- Keeps one propeller of a 135 g toy quadcopter off walls and furniture over the outward 120°.
- Datum: the rotor's axis; x points outboard, z is height above the floor.
- Propeller: 115 mm across; tips between z 80 and 84, blades elsewhere down to z 77.
- Pod below: three footings at z 66.2. One, at x 13.4, has a hole for a 1.7 mm screw with a 3.2 mm head. Two, at radius 8.2 and ±60°, have 2.2 mm holes.
- A round drive housing, 10.3 mm across, stands on the axis up to z 71.5. Inboard of the axis, its bridge reaches z 67.5 and the pod's raised top z 67.
- Room: within 75 mm of the axis.
- Load: slow bumps from the side, and pushes from below in a bad landing. Every gram costs flying time.
- Sold as a spare too; 400,000 a year for new craft.

Light weight, some give and a high count lead to one ABS moulding.

Three struts at 0 and ±60° carry an arc of ring. The arc has a radius of 68.8 mm, struck 3 mm inboard of the axis, and leaves about 4 mm to the blade tips. A closed ring would weigh far more and guard sides that walls don't reach.

The struts leave the pod flat, below the blades, and sweep up only near the tips. They are 3.3 mm wide at the pod and about 4 mm at the ring, and they deepen toward the root, where the bending is greatest. The ring is 3.9 mm wide and hollow underneath, with a 1.6 mm web between lips, so it is stiff for its weight.

One screw in a raised boss holds the guard. Two 2 mm pegs keep it from turning, and a hub with two blunt horns hugs the housing.

The gap is small: a faster bump will push the ring into the blades.

CAD program (build123d, mm):

```python
"""Guard."""

import math
from build123d import *

DRAFT = 1.0
POD_FLOOR = 44.5
POD_SCREW = 13.4  # the guard's screw, outboard of the rotor
SCREW_HEAD = 3.2
CLEAR = 1.9
CROWN_D = 10.3
PLAY = 0.15  # between the hub and the drive housing, all round
GUARD_R, GUARD_X, RING_W, RING_CORNER, GUARD_SWEEP = 68.8, -3, 3.9, 5, 60  # the ring is struck from GUARD_X, inboard of the rotor, and clears the blades by 4.4
GUARD_FOOT, GUARD_ROOT, GUARD_LIP = 66.2, (15, 69.4), 1  # the struts deepen toward their root: its radius and z
DISH_TOP = [(48.5, 68.7), (55, 70.2), (60, 73.6), (65, 79), (69.4, 82.6)]
DISH_UNDER = [(48.5, GUARD_FOOT), (55, 67.3), (60, 70.4), (65, 75.4), (69.4, 79.6)]
STRUT_W, STRUT_FLARE, CHANNEL_FROM, GUARD_WEB = 3.3, 4.2, 58, 1.6
RING_RIBS, RING_RIB_W, RING_RIB_OUT = (20, 40), 2, 0.6  # ribs part the ring's inner face into pockets, at these angles to each side
LIP_LAND, LIP_LAND_ARC = 76, (3.5, 53.5)  # between the struts the ring's inner lip ends on a flat land: its z, and its angles
GUARD_HUB_R, GUARD_HORN, GUARD_BOSS_D, GUARD_BOSS_TOP, GUARD_SEAT = 9.6, 2, 5.2, 71, 67.4
GUARD_PEG_R = 8.2
GUARD_PEG_D = 2
GUARD_PEG_L = 2.4


def polar(r, angle, x=0):
    return (x + r * math.cos(math.radians(angle)), r * math.sin(math.radians(angle)))


GUARD_PEGS = [polar(GUARD_PEG_R, way * GUARD_SWEEP) for way in (1, -1)]


def pillar(x, y, d, z0, z1, draft=DRAFT):
    """Round, d across at z0, and narrowing toward z1 by the draft (widening, if that is negative)."""
    h, base = abs(z1 - z0), Plane((x, y, z0), x_dir=(1, 0, 0), z_dir=(0, 0, z1 - z0))
    return Solid.make_cone(d / 2, d / 2 - h * math.tan(math.radians(draft)), h, base) if draft else Solid.make_cylinder(d / 2, h, base)


def slab(x0, x1, y0, y1, z0, z1, draft=DRAFT):
    """Square, with these sides at z0, and narrowing toward z1 in the same way."""
    lean = abs(z1 - z0) * math.tan(math.radians(draft))
    rims = [Wire.make_polygon([(x0 + k, y0 + k, z), (x1 - k, y0 + k, z), (x1 - k, y1 - k, z), (x0 + k, y1 - k, z)]) for k, z in ((0, z0), (lean, z1))]
    walls = [Face(Wire.make_polygon([a @ 0, a @ 1, b @ 1, b @ 0])) for a, b in zip(*(rim.order_edges() for rim in rims))]
    return sewn([*walls, *map(Face, rims)])


def sewn(faces):
    return Solid(Shell(faces)).fix()


def under_dish(dish, lift=0.0, root=None):
    """All that lies below one of the guard's dishes, raised by lift; with a root (radius, z), the dish's floor rises to that."""
    far, (r0, z0) = GUARD_R + 30, dish[0]
    r1, z1 = root or (r0 / 2, z0)
    with BuildPart() as below:
        with BuildSketch(Plane.XZ):
            with BuildLine():
                curve = Spline([(r, z + lift) for r, z in dish], tangents=[(r0 - r1, z0 - z1), (1, 0.6)])
                Polyline(curve @ 1, (far, (curve @ 1).Y), (far, POD_FLOOR), (0, POD_FLOOR), (0, z1 + lift), (r1, z1 + lift), curve @ 0)
            make_face()
        revolve(axis=Axis.Z)
    return below.solid().rotate(Axis.Z, 180).translate((GUARD_X, 0, 0))


def guard_plan():
    """Ring, three struts and the hub that hugs the drive housing."""
    far, half, flare = 2 * GUARD_R, STRUT_W / 2, 2 * (STRUT_FLARE - STRUT_W)
    on_strut = lambda along, off, angle=GUARD_SWEEP: tuple(Vector(along, off).rotate(Axis.Z, angle))[:2]
    with BuildSketch() as window:
        with Locations((GUARD_X, 0)):
            Circle(GUARD_R - RING_W)
        Polygon((4, half), (far, half + flare / 2), on_strut(far, -half - flare), on_strut(4, -half), align=None, mode=Mode.INTERSECT)
        Circle(GUARD_HUB_R, mode=Mode.SUBTRACT)
        fillet(window.vertices(), 1.6)
    with BuildSketch() as plan:
        with Locations((GUARD_X, 0)):
            Circle(GUARD_R)
        Polygon(on_strut(2, -half, -GUARD_SWEEP), on_strut(far, -half, -GUARD_SWEEP), (far, 0), on_strut(far, half), on_strut(2, half), align=None, mode=Mode.INTERSECT)
        fillet([v for v in plan.vertices() if abs(v.Y) > GUARD_R / 2], RING_CORNER)
        add([window.face(), window.face().mirror(Plane.XZ)], mode=Mode.SUBTRACT)
        Circle(CROWN_D / 2 + PLAY, mode=Mode.SUBTRACT)
        Rectangle(2 * GUARD_HORN, 2 * GUARD_HUB_R, mode=Mode.SUBTRACT)  # the hub's two horns end blunt
    return plan.face()


def guard_channel(plan):
    """The plan of the channel under the ring."""
    with BuildSketch() as channel:
        add(plan)
        offset(amount=-GUARD_LIP)
        with Locations((GUARD_X, 0)):
            Circle(CHANNEL_FROM, mode=Mode.SUBTRACT)
    return channel.sketch


def under_lip(lift=0.0):
    """What lies below the two lands of the ring's inner lip, raised by lift."""
    inner, top, (start, end) = GUARD_R - RING_W, LIP_LAND + lift, LIP_LAND_ARC
    with BuildPart() as below:
        with BuildSketch(Plane.XZ.rotated((0, 0, start))):
            Polygon((inner - 1, top), (inner + 1.2, top), (inner + 1.2, top - 4), (inner - 2, top - 4), align=None)
        revolve(axis=Axis.Z, revolution_arc=end - start)
        mirror(about=Plane.XZ)
    return [s.translate((GUARD_X, 0, 0)) for s in below.solids()]


plan, rise = guard_plan(), DISH_TOP[-1][1] - GUARD_FOOT
channel_plan, inner = guard_channel(plan), GUARD_R - RING_W
with BuildPart() as channel:
    extrude(channel_plan.moved(Pos(0, 0, GUARD_FOOT)), amount=rise, dir=(0, 0, 1), taper=0.6)
    add(under_dish(DISH_TOP, -GUARD_WEB), mode=Mode.INTERSECT)
with BuildPart() as ribs:
    with Locations(*(Location((GUARD_X, 0, 0), (0, 0, way * angle)) for angle in RING_RIBS for way in (1, -1))):
        add(slab(inner - RING_RIB_OUT, inner + 0.8, -RING_RIB_W / 2, RING_RIB_W / 2, GUARD_FOOT, GUARD_FOOT + rise, 0.6))
    add(under_dish(DISH_TOP, -0.6), mode=Mode.INTERSECT)
with BuildPart() as guard:
    extrude(plan.moved(Pos(0, 0, GUARD_FOOT)), amount=rise, dir=(0, 0, 1), taper=0.6)
    add(under_dish(DISH_TOP, root=GUARD_ROOT), mode=Mode.INTERSECT)
    add(ribs.part)
    add([under_dish(DISH_UNDER), channel.solid(), *under_lip()], mode=Mode.SUBTRACT)
    add(pillar(POD_SCREW, 0, GUARD_BOSS_D + 0.2, GUARD_FOOT, GUARD_BOSS_TOP))
    add([pillar(x, y, GUARD_PEG_D, GUARD_FOOT, GUARD_FOOT - GUARD_PEG_L, 3) for x, y in GUARD_PEGS])
    add([pillar(POD_SCREW, 0, SCREW_HEAD + 0.2, GUARD_SEAT, GUARD_BOSS_TOP, -DRAFT), pillar(POD_SCREW, 0, CLEAR, GUARD_FOOT, GUARD_SEAT, 0)], mode=Mode.SUBTRACT)

result = guard.part
```
